- Turning body of a bicycle rear hub: joins spokes, brake rotor and ratchet.
- Positions from the rotor's face, toward the cassette.
- Rotor: six M5 bolts on a 44 mm circle.
- Bearings 28 x 7 mm at 4.5 and 61.5; their inner rings stand 50 mm apart on the axle and must not be side-loaded.
- A dust lip runs in a smooth 29.5 mm mouth outside the left bearing.
- Ratchet ring, M38 x 1, 9 mm wide, seats at 68.5; its seating edge has a 1 mm chamfer. Drive screws it home with up to 25 kN.
- Shaft seal 42 x 4 mm, from 78 to 82.
- Cassette starts at 84.5.
- 28 J-bend spokes, 2.0 mm, half each side.
- 1,000 N wheel load, 200 N m drive, 250 N m braking; mud.
- Under 75 mm across.
- No tool here cuts backwards behind a flange.
- 100,000 a year.

Forged 6061-T6, turned from both ends, milled, drilled and anodised black. The wall round the ratchet thread is 3 mm (44 over 38 mm), so 25 kN gives 65 MPa. An R1 fillet rounds the ring's shoulder, and the ring's chamfer clears it.

The left bearing seat is 0.1 mm deeper than the inner rings stand, which keeps side load off the balls.

Six lobes carry the rotor, with 7 mm of thread or more, drilled right through. Their tips reach a radius of 26 mm. A 58 mm spoke circle clears them, and gives flanges 67 mm across and 3 mm thick. Six windows in the left flange save about 3 g.

The 2.6 mm spoke holes are countersunk on both faces. The inner countersinks lean out 8°, which carries the tool's axis 8 mm outward by the other flange and lets a 6 mm tool pass with 0.6 mm to spare. A lean of 6° would carry the axis only 1.5 mm past the rim, and even a plain 3.4 mm tool would rub the rim by 0.1 mm. The barrel narrows to 31 mm over a 25 mm bore.

CAD program (CadQuery, mm):

```python
"""Shell."""

import cadquery as cq
from math import atan2, cos, degrees, radians, sin, sqrt, tan

EDGE = 0.3  # broken edges
RUNNING_GAP = 0.5  # at each end of the ratchet
BEARING_D = 28
BEARING_W = 7
SEAL_D = 42
SEAL_W = 4
SEAT_D = BEARING_D - 0.02  # N7 press fit in aluminium; tighter would pinch the balls
SHELL_FLOAT = 0.1
RING_D = 38
RING_W = 9
ROTOR_BOLTS, ROTOR_PCD, ROTOR_THREAD = 6, 44, 5  # ISO six-bolt rotor, M5
LOBE_R, LOBE_T, LOBE_BACK_ANGLE, LOBE_BACK_R, SCALLOP_R = 4, 6.5, 18, 1.5, 10
NECK_D, NECK_FILLET, NECK_FLANGE_FILLET = 33.5, 3, 4.5
FLANGE_D, FLANGE_T, RIM_R = 67, 3, 1
LEFT_FLANGE_Z, RIGHT_FLANGE_Z = 16.5, 76.5
SPOKES, SPOKE_PCD, SPOKE_HOLE_D, SPOKE_SINK_D = 14, 58, 2.6, 3.4  # a flange, for 2.0 J-bend spokes
SINK_LEAN = 8  # degrees: the inner countersinks lean out, so that a 6 mm tool passes the other flange
WINDOW_W, WINDOW_ARC = 5, 20
WAIST_D, WAIST_Z, BARREL_R, BARREL_FILLET = 31, 38, 66, 5
DRUM_D, DRUM_FILLET = 44, 3
RIGHT_SPOKE_ANGLE = 6
LEFT_SPOKE_ANGLE = RIGHT_SPOKE_ANGLE + 180 / SPOKES
SHELL_L, BOSS_D = 82, 46
SHELL_BORE, MOUTH_D, MOUTH_L = 25, 29.5, 4.5  # a dust seal's lip runs in the mouth
RELIEF_R = 1
LOBE_TIP_R = ROTOR_PCD / 2 + LOBE_R
SEAL_Z = SHELL_L - SEAL_W
RING_Z = SEAL_Z - RUNNING_GAP - RING_W


def polar(radius, angle):
    return radius * cos(radians(angle)), radius * sin(radians(angle))


def corners(face, *points):
    """The section's corners nearest to these points."""
    return [min(face.Vertices(), key=lambda v: (v.Center() - cq.Vector(x, 0, z)).Length) for x, z in points]


def shell_section():
    rim, neck, drum, seat, bore = FLANGE_D / 2, NECK_D / 2, DRUM_D / 2, SEAT_D / 2, SHELL_BORE / 2
    neck_z = LOBE_T + (LOBE_TIP_R - neck) * tan(radians(LOBE_BACK_ANGLE))
    left_in, right_out = LEFT_FLANGE_Z + FLANGE_T, RIGHT_FLANGE_Z + FLANGE_T
    left_floor = MOUTH_L + BEARING_W + SHELL_FLOAT
    rims = [(rim, z) for z in (LEFT_FLANGE_Z, left_in, RIGHT_FLANGE_Z, right_out)]
    barrel_x = WAIST_D / 2 + BARREL_R
    barrel_start = (barrel_x - sqrt(BARREL_R**2 - (WAIST_Z - left_in) ** 2), left_in)
    barrel_end = (drum, WAIST_Z + sqrt(BARREL_R**2 - (barrel_x - drum) ** 2))
    outline = (
        cq.Workplane("XZ")
        .polyline([(MOUTH_D / 2, 0), (LOBE_TIP_R, 0), (LOBE_TIP_R, LOBE_T), (neck, neck_z), (neck, LEFT_FLANGE_Z),
                   *rims[:2], barrel_start])
        .threePointArc((WAIST_D / 2, WAIST_Z), barrel_end)
        .polyline([(drum, RIGHT_FLANGE_Z), *rims[2:],
                   (BOSS_D / 2, right_out), (BOSS_D / 2, SHELL_L), (SEAL_D / 2, SHELL_L), (SEAL_D / 2, SEAL_Z),
                   (RING_D / 2, SEAL_Z), (RING_D / 2, RING_Z), (seat, RING_Z), (seat, RING_Z - BEARING_W),
                   (bore, RING_Z - BEARING_W), (bore, left_floor), (seat, left_floor), (seat, MOUTH_L),
                   (MOUTH_D / 2, MOUTH_L)], includeCurrent=True)
        .close()
    )
    section = cq.Face.makeFromWires(outline.val())
    section = section.fillet2D(BARREL_FILLET, corners(section, barrel_start))
    section = section.fillet2D(LOBE_BACK_R, corners(section, (LOBE_TIP_R, LOBE_T)))
    section = section.fillet2D(NECK_FILLET, corners(section, (neck, neck_z)))
    section = section.fillet2D(NECK_FLANGE_FILLET, corners(section, (neck, LEFT_FLANGE_Z)))
    section = section.fillet2D(DRUM_FILLET, corners(section, (drum, RIGHT_FLANGE_Z)))
    section = section.fillet2D(RELIEF_R, corners(section, (RING_D / 2, RING_Z)))
    section = section.fillet2D(RIM_R, corners(section, *rims, (BOSS_D / 2, right_out)))
    return section.chamfer2D(EDGE, corners(section, (MOUTH_D / 2, 0), (LOBE_TIP_R, 0), (BOSS_D / 2, SHELL_L),
                                           (SEAL_D / 2, SHELL_L), (seat, RING_Z), (seat, MOUTH_L)))


LOBE = cq.Vector(*polar(ROTOR_PCD / 2, 180 / ROTOR_BOLTS))
SCALLOP_AT = LOBE.x + sqrt((LOBE_R + SCALLOP_R) ** 2 - LOBE.y**2)


def rotor_outline(sketch):
    """Six round lobes, joined by scallops that are tangent to them."""
    tangent_point = LOBE + (cq.Vector(SCALLOP_AT, 0) - LOBE).normalized() * LOBE_R
    radius = tangent_point.Length
    half_pitch = 180 / ROTOR_BOLTS
    half_lobe = half_pitch - degrees(atan2(tangent_point.y, tangent_point.x))
    sketch = sketch.moveTo(*polar(radius, -half_lobe))
    for i in range(ROTOR_BOLTS):
        angle = 2 * half_pitch * i
        sketch = (
            sketch
            .threePointArc(polar(LOBE_TIP_R, angle), polar(radius, angle + half_lobe))
            .threePointArc(polar(SCALLOP_AT - SCALLOP_R, angle + half_pitch),
                           polar(radius, angle + 2 * half_pitch - half_lobe))
        )
    return sketch.close()


def spoke_mouths(side):
    """The spoke holes on the flanges' outer (1) or inner (-1) faces: Z points out of the face, X away from the axis."""
    flanges = ((LEFT_FLANGE_Z, LEFT_SPOKE_ANGLE, -side), (RIGHT_FLANGE_Z, RIGHT_SPOKE_ANGLE, side))
    return [cq.Location((0, 0, 0), (0, 0, 1), angle + i * 360 / SPOKES)
            * cq.Location((SPOKE_PCD / 2, 0, z + FLANGE_T * (way > 0)), (1, 0, 0), 180 * (way < 0))
            for z, angle, way in flanges for i in range(SPOKES)]


OUTER_SINKS = spoke_mouths(1)
INNER_SINKS = [place * cq.Location((0, 0, 0), (0, 1, 0), SINK_LEAN) for place in spoke_mouths(-1)]

shell = cq.Workplane("XY").add(shell_section()).revolve(360, (0, 0, 0), (0, 0, 1))
shell = shell.cut(
    rotor_outline(cq.Workplane("XY").circle(FLANGE_D / 2)).extrude(LEFT_FLANGE_Z - NECK_FLANGE_FILLET)
)
shell = shell.cut(
    cq.Workplane("XY")
    .polarArray(ROTOR_PCD / 2, 0, 360, ROTOR_BOLTS)
    .circle(ROTOR_THREAD / 2)
    .extrude(LEFT_FLANGE_Z - NECK_FLANGE_FILLET)
)

# Windows in the left flange, between the lobes
window_in, window_out = (ROTOR_PCD - WINDOW_W) / 2, (ROTOR_PCD + WINDOW_W) / 2
windows = cq.Workplane("XY")
for i in range(ROTOR_BOLTS):
    middle = (i + 0.5) * 360 / ROTOR_BOLTS
    start, end = middle - WINDOW_ARC / 2, middle + WINDOW_ARC / 2
    windows = (
        windows.moveTo(*polar(window_in, start))
        .threePointArc(polar(window_in, middle), polar(window_in, end))
        .tangentArcPoint(polar(window_out, end), relative=False)
        .threePointArc(polar(window_out, middle), polar(window_out, start))
        .tangentArcPoint(polar(window_in, start), relative=False)
        .close()
    )
shell = shell.cut(windows.extrude(WAIST_Z))

# Spoke holes, countersunk on both faces
shell = shell.pushPoints(OUTER_SINKS).cskHole(SPOKE_HOLE_D, SPOKE_SINK_D, 90, FLANGE_T)
sink = cq.Solid.makeCone(0, SPOKE_SINK_D, SPOKE_SINK_D, pnt=cq.Vector(0, 0, -SPOKE_SINK_D / 2))
shell = shell.pushPoints(INNER_SINKS).cutEach(lambda place: sink.moved(place), True)

result = shell
```
